Two 6 kg batteries stand side by side against the front wall of a mower's electrics box. They must not slide or tip when the machine is on a bank or braked hard on its trailer.

- Together the batteries are 362 mm wide, 77 mm deep and 167 mm high.
- M6 nuts sit in the wall 88 mm above the batteries' feet, 204 mm either side of the middle.
- Foam pads, 6 mm thick, go between the batteries and whatever holds them: one behind each battery at its centre, and one at each outer end. They should be squeezed by about a quarter.
- Motor controllers begin 226 mm from the middle.
- Load: 1 g in any horizontal direction, 120 N in all.
- Batteries are changed from behind with a hand key.
- Yearly need: 300.

One band round both batteries holds them rearward and sideways with only two screws. It is a hat shape, laser cut from 3 mm DC01 and folded four times, 40 mm wide to back the pads, and zinc plated.

The inside is 4.4 mm clear of the batteries at the back and at both ends. The 6 mm foam is then squeezed by 27%, which holds the cases without play and takes up their tolerance.

The feet turn outward and carry 6.6 mm holes at ±204 mm. They end 215 mm from the middle, 11 mm short of the controllers.

Under 1 g each battery pushes with about 60 N, 96 mm from the nearest leg. On a 40 × 3 mm section that is 95 MPa, even if the corners gave no help.

The model, in CadQuery:

```python
"""Battery strap. The origin is on the inside of the box's front wall, in the middle and level with the screws, 88 above the batteries' feet; x runs rearward and z up."""

import cadquery as cq

SIDES = (-1, 1)  # left, right
BATTERY, BATTERY_Y, BATTERY_STRAP = (77, 181, 167), 90.5, (40, 3)
PAD_GAP = 4.4

BATTERY_SCREWS = [s * 204 for s in SIDES]

wide, t = BATTERY_STRAP
y, x = BATTERY_Y + BATTERY[1] / 2 + PAD_GAP + t / 2, BATTERY[0] + PAD_GAP + t / 2
inner, outer, end = y - t / 2, y + t / 2, y + 28

strap = (
    cq.Workplane("XY")
    .polyline([
        (0, -end), (0, -inner), (x - t / 2, -inner), (x - t / 2, inner), (0, inner), (0, end),
        (t, end), (t, outer), (x + t / 2, outer), (x + t / 2, -outer), (t, -outer), (t, -end),
    ])
    .close()
    .extrude(wide / 2, both=True)
)

# Inside of the bends, then outside
strap = (
    strap.edges("|Z")
    .filter(lambda e: abs(e.Center().y) < y + t and t / 2 < e.Center().x < x)
    .fillet(t)
)
strap = (
    strap.edges("|Z")
    .filter(lambda e: abs(e.Center().y) < y + t and not t / 2 < e.Center().x < x)
    .fillet(2 * t)
)

screw_holes = (
    cq.Workplane("YZ", origin=(-1, 0, 0))
    .pushPoints([(s, 0) for s in BATTERY_SCREWS])
    .circle(6.6 / 2)
    .extrude(t + 2)
)

result = strap.cut(screw_holes)
```
